Opening this valve screw lets oil out of a crane's jack, and the load sinks. Distances run outward from the edge of its seat, a 3.5 mm port in ductile iron. A 9 mm bore reaches 17.1 mm, with a 4 mm return hole to the tank crossing at 7.6 mm. An M12×1.25 thread runs from 20.6 mm to the outer face at 35.9 mm. A fixed 4 mm pin crosses at 20.1 mm, its middle 5.1 mm beside the axis, and must stop the screw after two turns. The port holds up to 330 bar at proof load; the bore sees only tank pressure. The operator turns the screw with a tube of 13 mm bore that has a slot 5 mm wide and 10 mm deep across its end. Needed: 2,000 a year, for outdoor use.

At 330 bar the 3.5 mm port pushes back with only 320 N, so a hand-tight screw closes it. The screw is turned in one piece from C45 and zinc-plated. Its 60° needle point seats on the port's edge.

An O-ring in a 6.6 mm groove seals the 9 mm bore. It sits 12.7 mm from the seat, outside the tank hole, and is still in the bore after two turns.

Behind the ring the screw narrows to a 6 mm neck, which passes the fixed pin with 0.1 mm to spare. After 2.5 mm of travel the 8.9 mm land in front of the neck meets the pin, so the screw cannot be wound out under pressure.

The M12×1.25 thread keeps 8.7 mm of engagement when open, 7.9 mm of it full thread. The outer end is 9 mm thick and stands 18.8 mm out of the face. It has a 4 mm cross hole for a pin that the slotted tube can grip.

The part in FreeCAD (millimetres):

```python
"""Release screw.

z runs outward from the needle's tip, which lies 1.3 mm inside the seat's edge when shut.
"""

from math import radians, tan
import FreeCAD as App
import Part
from FreeCAD import Vector

RELEASE_BORE = 9
RELEASE_L = 56
RELEASE_RING = 14
RELEASE_THREAD = (26, 41)
RELEASE_NECK = 6
RELEASE_PIN_AT = RELEASE_L - 6
RELEASE_PIN = 4
RELEASE_LAND = RELEASE_BORE - 0.1
RELEASE_SHOULDER = RELEASE_RING + 3
BEVEL = 0.8

land, cone, (start, end) = RELEASE_LAND / 2, 1.5 / tan(radians(30)), RELEASE_THREAD
groove = (RELEASE_BORE - 2.4) / 2
neck = RELEASE_NECK / 2

# Half section: (radius, z)
profile = [
    (0, 0),
    (1, 0),
    (2.5, cone),
    (2.5, RELEASE_RING - 2.5),
    (land, RELEASE_RING - 2.5),
    (land, RELEASE_RING - 1),
    (groove, RELEASE_RING - 1),
    (groove, RELEASE_RING + 1),
    (land, RELEASE_RING + 1),
    (land, RELEASE_SHOULDER),
    (neck, RELEASE_SHOULDER),
    (neck, start),
    (6 - BEVEL, start),
    (6, start + BEVEL),
    (6, end - BEVEL),
    (6 - BEVEL, end),
    (4.5, end),
    (4.5, RELEASE_L - BEVEL),
    (4.5 - BEVEL, RELEASE_L),
    (0, RELEASE_L),
]

pin_hole = Part.makeCylinder(
    RELEASE_PIN / 2, 20, Vector(-10, 0, RELEASE_PIN_AT), Vector(1, 0, 0)
)

section = Part.Face(Part.makePolygon([Vector(r, 0, z) for r, z in profile + profile[:1]]))
result = section.revolve(Vector(0, 0, 0), Vector(0, 0, 1), 360).cut(pin_hole)

Part.show(result)
```
